This cross wall separates a delivery robot's works from its wet bottle bay and carries the bottle lift. Datum: floor at the robot's centre; x sideways, y rearward, z up. 400 a year.

- Side walls: inner faces x ±212.7; M5 holes at y 73, z 170, 273, 470, 610.
- Floor: z 67, between webs at x ±167; M5 nuts at x ±55, ±125, y 41.
- Lift frame, on the front at y 55.7: M4 at x ±195, z 187, 417, 439, 461, 483, 505; M5 at x ±33, z 223, 401, 453.
- Rails through the wall: x ±150, z 190 to 540, with 32 mm carriages behind.
- Moving block through the wall: x 0, 30 wide, z 243 to 393.
- M8 sensors (x/z): 100/210, 100/426, 0/112.
- Cables, 16 mm grommets: ±75/250, ±190/550.

Loads: 245 N of bottle at y 243; from each side wall 550 N sideways at z 273 and 310 N at z 470.

The side loads run in the plane of the wall, where even thin sheet is stiff. So this is 2.28 mm aluminium 5052, laser cut, with three flanges, powder coated for the wet side.

Two side flanges turn rearward and take the walls' screws in clinch nuts, two of them at the very heights where the 550 and 310 N arrive. Above z 140 the sheet spans the full 425 mm between the walls. Below, it narrows to 322 mm to drop between the floor's webs with 6 mm a side, and ends in a foot folded forward.

The bottle's moment is 245 × 185 = 45 N m. Over the 318 mm between the lift frame's lowest and highest M4 screws, that is a pull of 142 N, little for a row of M4.

The openings for rails and block are 36 mm wide. Outside each rail a strip 45 mm wide is left, which passes the side loads to the lift frame's screws.

The model, in build123d:

```python
"""Bulkhead."""

from build123d import *

SHEET, SHEET_R = 2.28, 2.5  # aluminium sheet and its inside bend radius
THICK = 3.04
CLEAR = {3: 3.4, 4: 4.5, 5: 5.5, 6: 6.6, 8: 9}
CLINCH = {3: (4.2, 6.3, 1.5), 4: (5.4, 7.9, 2), 5: (6.4, 8.7, 2), 6: (8.7, 11, 4)}  # self-clinching nuts: shank, body, height
PAN_Z = 64
TROUGH_X = 167
WALL_X = 215
WALL_IN = WALL_X - SHEET
FLOOR_Z = PAN_Z + THICK
BULKHEAD_Y, BULKHEAD_LOW, BULKHEAD_TOP, BULKHEAD_SIDE, FLANGE = 58, 140, 640, 23, 26
BULKHEAD_FRONT = BULKHEAD_Y - SHEET
BULKHEAD_FEET = [(x, BULKHEAD_Y - 17) for x in (-125, -55, 55, 125)]
CABLE_PORTS = {"left jaw": (75, 250), "right jaw": (-75, 250), "lamp": (-190, 550), "release": (190, 550)}
GROMMET_HOLE = 16
TRAVEL = 30
SEAT_UP = 15
HEAD_Z = 208
HEAD_T = 22
GUIDE_T = 20
BUFFER_T = 3
COLLAR_T = 13
SPRING_FITTED = 96
LOWER_GUIDE_Z = HEAD_Z + HEAD_T + TRAVEL + BUFFER_T
COLLAR_Z = LOWER_GUIDE_Z + GUIDE_T + BUFFER_T + TRAVEL
SEAT_Z = COLLAR_Z + COLLAR_T + SPRING_FITTED
UPPER_GUIDE_Z = SEAT_Z + GUIDE_T + SEAT_UP
BULKHEAD_BOLTS = [(BULKHEAD_Y + 15, z) for z in (170, LOWER_GUIDE_Z + GUIDE_T / 2, UPPER_GUIDE_Z + GUIDE_T / 2, 610)]
ARM_Z = 318
LIFT = 60
RAIL_L = 350
LIFT_RAIL_X = 150
LIFT_RAIL_Z = 365
SLOT_W = 36
FRAME_BOLT_X = 195
FRAME_BOLT_Z = [187, *range(417, 506, 22)]
FRAME_BOLTS = [(s * FRAME_BOLT_X, z) for s in (1, -1) for z in FRAME_BOLT_Z]
BEAM_H = 104
NUT_FLANGE = 12
NUT_BLOCK_T = 30
PILLOW_T = 16
PILLOW_BOLT = 33
MOUNT_T = 12
LOWER_PILLOW_Z = ARM_Z - NUT_BLOCK_T / 2 - NUT_FLANGE - LIFT  # its top face
UPPER_PILLOW_Z = ARM_Z + NUT_BLOCK_T / 2 + LIFT  # its underside
MOUNT_Z = 447
PILLOW_Z = [LOWER_PILLOW_Z - PILLOW_T / 2, UPPER_PILLOW_Z + PILLOW_T / 2, MOUNT_Z + MOUNT_T / 2]
PROBES = [(100, ARM_Z - BEAM_H / 2 - LIFT + 4), (100, ARM_Z + BEAM_H / 2 + LIFT - 4), (0, 112)]
X, Y, Z = Vector(1, 0, 0), Vector(0, 1, 0), Vector(0, 0, 1)
BASE = (Align.CENTER, Align.CENTER, Align.MIN)
CUT = Mode.SUBTRACT
SIDES = (1, -1)


def facing(at, way, across=None):
    """A place whose z axis points along way."""
    return Plane(at, x_dir=across, z_dir=way).location


def outline(*corners):
    """A closed sketch through corners (u, v) or (u, v, radius)."""
    turn = sum(a[0] * b[1] - a[1] * b[0] for a, b in zip(corners, corners[1:] + corners[:1]))
    with BuildSketch(mode=Mode.PRIVATE) as sketch:
        Polygon(*[c[:2] for c in corners][::1 if turn > 0 else -1], align=None)
        for u, v, r in (c for c in corners if len(c) > 2):
            fillet(sketch.vertices().sort_by_distance((u, v, 0))[0], r)
    return sketch.sketch


def mirrored(*half):
    """Corners of one half, followed by their mirror images in u."""
    return [*half, *[(-c[0], *c[1:]) for c in half[::-1]]]


def oblong(u0, u1, v0, v1, r=0):
    return outline(*[(*c, r) if r else c for c in ((u0, v0), (u1, v0), (u1, v1), (u0, v1))])


def folded(points, t=SHEET, r=SHEET_R):
    """The section of bent sheet: the points run along one face, the metal lies to their left, and bends have the inside radius r."""
    p = [Vector(*q) for q in points]
    left = [Z.cross((b - a).normalized()) for a, b in zip(p, p[1:])]
    near, far = [], []
    for k, q in enumerate(p):
        a, b = left[max(k - 1, 0)], left[min(k, len(left) - 1)]
        across = q + (a + b) * (t / (1 + a.dot(b)))
        radii = ((), ()) if k in (0, len(left)) else ((r + t,), (r,)) if a.cross(b).Z > 0 else ((r,), (r + t,))
        near.append((q.X, q.Y, *radii[0]))
        far.append((across.X, across.Y, *radii[1]))
    return outline(*near, *far[::-1])


def prism(sketch, axis, start, end, mode=Mode.ADD):
    """Extrudes a sketch from start to end: drawn in (y, z) along X, in (x, z) along Y, in (x, y) along Z."""
    plane = Plane.YZ if axis == X else Plane.XZ if axis == Y else Plane.XY
    extrude(Pos(axis * start) * (plane * sketch), amount=end - start, dir=axis, mode=mode)


def pegs(d, spots, way, length, mode=Mode.ADD):
    with Locations(*[facing(p, way) for p in spots]):
        Cylinder(d / 2, length, align=BASE, mode=mode)


def drill(d, spots, way, depth, lead_in=0):
    pegs(d, spots, way, depth, CUT)
    if lead_in:
        with Locations(*[facing(p, way) for p in spots]):
            Cone(d / 2 + lead_in, d / 2, lead_in, align=BASE, mode=CUT)


PILLOW_BOLTS = [(s * PILLOW_BOLT, z) for z in PILLOW_Z for s in SIDES]

through = lambda d, spots: drill(d, [(x, BULKHEAD_FRONT, z) for x, z in spots], Y, SHEET)
with BuildPart() as bulkhead:
    prism(folded(mirrored((-WALL_IN, BULKHEAD_Y + BULKHEAD_SIDE), (-WALL_IN, BULKHEAD_FRONT))), Z, BULKHEAD_LOW, BULKHEAD_TOP)
    prism(folded([(BULKHEAD_Y - FLANGE, FLOOR_Z), (BULKHEAD_Y, FLOOR_Z), (BULKHEAD_Y, BULKHEAD_LOW)]), X, 6 - TROUGH_X, TROUGH_X - 6)
    prism(oblong(-SLOT_W / 2, SLOT_W / 2, LOWER_PILLOW_Z + 6, UPPER_PILLOW_Z + 4, 3), Y, BULKHEAD_FRONT, BULKHEAD_Y, CUT)
    for x in (-LIFT_RAIL_X, LIFT_RAIL_X):  # the lift's rails stand through these
        prism(oblong(x - SLOT_W / 2, x + SLOT_W / 2, LIFT_RAIL_Z - RAIL_L / 2 - 2, LIFT_RAIL_Z + RAIL_L / 2 + 2, 3), Y, BULKHEAD_FRONT, BULKHEAD_Y, CUT)
    through(CLEAR[4], FRAME_BOLTS)
    through(CLEAR[5], PILLOW_BOLTS)
    through(8.2, PROBES)
    through(GROMMET_HOLE, CABLE_PORTS.values())
    drill(CLINCH[5][0], [(-WALL_IN, y, z) for y, z in BULKHEAD_BOLTS], X, 2 * WALL_IN)
    drill(CLEAR[5], [(x, y, FLOOR_Z) for x, y in BULKHEAD_FEET], Z, SHEET)

result = bulkhead.part
```
